An aluminium oil case is clamped between a steel cylinder and a motor plate. Both joints need a gasket, and one pattern should serve both: two a tool, 6,000 a year.

Measured from the common axis, with angles from horizontal: the case is a tube of 77 mm inside and 84 mm outside. Above and below, a land 19 mm wide thickens its wall out to 47 mm from the axis. Four M6 tie screws pass at radius 40, at 60°, 120°, 240° and 300°, through bosses that stand into the tube. A round body of 66 mm passes through the gasket at either end and must not touch it. The cylinder's face is 92 mm across, cut off by a flat 41 mm to one side. A 6 mm oil passage in it, centred 38.5 mm below the axis, must stay open.

The joint holds mineral oil at little more than air pressure, warm from use. The screws must keep their tension.

Vulcanised fibre, 0.5 mm thick, resists mineral oil and is hard enough that the tie screws keep their tension. It is cut on a steel-rule die, which is cheap at 6,000 a year.

The outside is a plain 93 mm circle, since following the case's outline would seal no better. The inside follows the 77 mm tube, with a notch of 4 mm radius that leaves the oil passage open.

Round each 6.6 mm screw hole the gasket forms a lobe of 6.7 mm radius. The lobes end 33.3 mm from the axis, just clear of the 66 mm body, and leave 3.4 mm of web beside the hole, which the die can cut cleanly.

The tube's wall gives a sealing width of 3.5 mm. Below the notch, which ends 41.5 mm from the axis, the case's land and the cylinder's face, less its 0.5 mm chamfer, leave 4 mm. Beside the cylinder's flat only 2.5 mm is left, which is the place to watch for weeping.

CAD program (build123d, mm):

```python
"""Case gasket, drawn lying flat: the common axis is z, and y points up in the tool, so the oil passage lies toward -y."""

import math
from build123d import *

def polar(radius, *angles):
    return [(radius * math.cos(math.radians(a)), radius * math.sin(math.radians(a))) for a in angles]


GASKET = 0.5  # drawn at the sheet's thickness, before the screws squeeze it
DRAIN_Z = -38.5
DRAIN_D = 6
CYL_D = 92
CASE_IN = 77
TIE_SCREWS = polar(40, 60, 120, 240, 300)


def pins(plane, places, d, length, mode=Mode.ADD):
    with Locations(*[plane.location * Pos(u, v, length / 2) for u, v in places]):
        Cylinder(d / 2, abs(length), mode=mode)


def holes(plane, places, d, depth):
    """Holes into the plane; a negative depth goes the other way."""
    pins(plane, places, d, -depth, Mode.SUBTRACT)


def level(z, way=1):
    return Plane((0, 0, z), (1, 0, 0), (0, 0, way))


def oil_room(boss):
    with BuildSketch() as room:
        Circle(CASE_IN / 2)
        with Locations((0, DRAIN_Z + 1)):
            Circle(DRAIN_D / 2 + 1)
        with Locations(*TIE_SCREWS):
            Circle(boss, mode=Mode.SUBTRACT)
        fillet(room.vertices().filter_by(lambda v: abs(v.Y) > 1), 1.5)
    return room.face()


with BuildPart() as gasket:
    with BuildSketch():
        Circle(CYL_D / 2 + 0.5)
        add(oil_room(6.7), mode=Mode.SUBTRACT)
    extrude(amount=GASKET)
    holes(level(GASKET), TIE_SCREWS, 6.6, GASKET)

result = gasket.part
```
